In a robot joint's brake a small bolt springs up into the path of a toothed wheel when power fails. Heights are from the underside of its guide block.

- Guide block: 4.76 mm thick, with a 6 mm reamed bore.
- Toothed wheel: from 5.38 to 7.28. Released, the bolt stays 0.6 below it; engaged, it fills the wheel's thickness.
- Below the block: a pocket of 8 diameter with its floor at -3.32.
- Spring: 4 outside, on the pocket's floor, 5.5 long released and 8 engaged. It pushes with under 1 N.
- A lever presses on the bolt's top, 1.3 off its axis, to release it.
- Side load from a tooth: up to 162 N while it is held, after a first blow of 0.3 J at full speed.
- The bolt must not leave the block.
- Yearly need: 6,000.

With less than 1 N behind it the pin must slide freely and still take hard knocks. I turn it from 42CrMo4, harden it to 50 HRC and grind it to 5.97 mm, which leaves 0.03 in the bore.

It is 8.1 mm long. A 7.5 mm collar at the foot meets the block after 2.5 mm of travel, so the pin is captive and stops level with the wheel's top.

The spring sits in a 4.2 mm bore, 5.5 deep, and so takes no height of its own. The top 2.6 mm stay solid, which puts full metal where the tooth bears. The bore ends just inside the block, where 162 N at 1.65 mm bends the hollow section with about 17 MPa.

The first blow is far harder. I estimate that pin, tooth and block together have a stiffness of 25 kN/mm; 0.3 J then peaks at √(2 × 300 N mm × 25,000 N/mm) = 3.9 kN. That puts about 405 MPa of bending into the hollow section and, at twice the mean over its 14.1 mm², 550 MPa of shear. At 50 HRC the steel yields near 1,400 MPa, or 800 in shear, so the pin holds.

CAD program (FreeCAD, mm):

```python
"""Catch pin."""

import FreeCAD as App
import Part
from FreeCAD import Vector

SHEET = 1.52
RATCHET_T = 1.9
RATCHET_Z, CATCH_CLEAR = 6.9, 0.6
BRAKE_STROKE = CATCH_CLEAR + RATCHET_T
CATCH = dict(d=6, play=0.03, collar=7.5, foot=-1.8, bore=4.2)
CATCH_SPRING = dict(fitted=5.5)


def catch_pin_section(stock=0.0):
    """As it stands released; its collar stops under the guide block, whose underside is at z = SHEET (1.52), not at 0."""
    r = (CATCH["d"] - CATCH["play"]) / 2 + stock
    collar = SHEET - BRAKE_STROKE
    top = RATCHET_Z - CATCH_CLEAR
    seat = CATCH["foot"] + CATCH_SPRING["fitted"]
    chamfer = 0.15 + stock
    points = [
        Vector(0, 0, seat),
        Vector(CATCH["bore"] / 2, 0, seat),
        Vector(CATCH["bore"] / 2, 0, CATCH["foot"]),
        Vector(CATCH["collar"] / 2, 0, CATCH["foot"]),
        Vector(CATCH["collar"] / 2, 0, collar),
        Vector(r, 0, collar),
        Vector(r, 0, top - chamfer),
        Vector(r - chamfer, 0, top),
        Vector(0, 0, top),
    ]
    return Part.Face(Part.makePolygon(points + points[:1]))


pin = catch_pin_section().revolve(Vector(0, 0, 0), Vector(0, 0, 1), 360)

result = pin
Part.show(result)
```
